- A battery cabinet has a flat floor of 2 mm sheet, which needs stiffening lengthwise from below.
- Datum: x from the centre line, y from the door's front, z from the ground. The floor's underside is at z 93.
- Worst load: the cabinet stands on two feet at y 420, while its upper tiers press on the floor with about 700 N at y 57 and 700 N at y 752.
- Windows lanced in the floor lie between x -9 and 0, from y 86 to 692; no joint can be made there.
- Foot plates begin at x ±50 and castor pads at x ±53.
- An earth stud at x 14, y 826 is pressed in from below and must stay reachable.
- Nothing may show below the side skirts, which end at z 73.5.
- Indoors, dry; 600 a year.

Standing on its feet, the floor has to carry 700 x (420 - 57) = 254 Nm from the front load alone. A flat 2 mm sheet would fold, so it needs depth beneath it.

A hat channel in 2 mm DC01 gives that: 68 mm wide and 16.5 mm deep, with the floor closing it to a box. Its bottom lies at z 76.5, 3 mm above the skirts' edge, so it doesn't show below them.

The brims bring the width to 98 mm, which leaves 1 mm to each foot plate. After the bend each has 13 mm of flat for spot welds, well outside the lanced windows.

The channel is 715 mm long, from y 97 to 812. It stops 14 mm short of the earth stud's axis, so a press tool still reaches the stud from below.

It is laser-cut and bent, brims first and then the walls, and zinc-plated.

The part in FreeCAD (millimetres):

```python
"""Keel. Hat channel under the base, which stiffens the deck."""

import math

import FreeCAD as App
import Part
from FreeCAD import Vector

BODY_BOTTOM = 93
DECK_T = 2
KEEL_W, KEEL_Z, KEEL_YS = 68, 76.5, (97, 812)
KEEL_BRIM = 15


def outline(points, radii):
    """A closed face through points; radii: one per corner, 0 for a sharp one."""
    corners = []
    for k, (p, radius) in enumerate(zip(points, radii)):
        a = (points[k - 1] - p).normalize()
        b = (points[(k + 1) % len(points)] - p).normalize()
        half = a.getAngle(b) / 2
        setback = radius / math.tan(half)
        middle = p + (a + b).normalize() * (radius / math.sin(half) - radius)
        corners.append((p + a * setback, middle, p + b * setback))
    edges = []
    for k, (start, middle, end) in enumerate(corners):
        edges.append(Part.LineSegment(corners[k - 1][2], start).toShape())
        if radii[k]:
            edges.append(Part.Arc(start, middle, end).toShape())
    return Part.Face(Part.Wire(edges))


def bent(points, t):
    """The section of a folded sheet: one face runs through points, the metal lies to their left."""
    line = [Vector(x, 0, z) for x, z in points]
    ways = [(b - a).normalize() for a, b in zip(line, line[1:])]
    lefts = [Vector(-w.z, 0, w.x) for w in ways]
    far = [p + (a + b) * (t / (1 + a.dot(b))) for p, a, b in zip(line, lefts[:1] + lefts, lefts + lefts[-1:])]
    radii = [0] * (2 * len(line))
    for k, (a, b) in enumerate(zip(ways, ways[1:]), 1):
        radii[k], radii[-1 - k] = (2 * t, t) if a.cross(b).y < 0 else (t, 2 * t)
    return outline(line + far[::-1], radii)


def along_y(face, y0, y1):
    """Extrudes a face drawn in (x, z)."""
    return face.translated(Vector(0, y0, 0)).extrude(Vector(0, y1 - y0, 0))


x, brim, under = KEEL_W / 2, KEEL_W / 2 + KEEL_BRIM, BODY_BOTTOM - DECK_T
keel = along_y(bent([(-brim, under), (-x, under), (-x, KEEL_Z), (x, KEEL_Z), (x, under), (brim, under)], DECK_T), *KEEL_YS)

result = keel
Part.show(result)
```
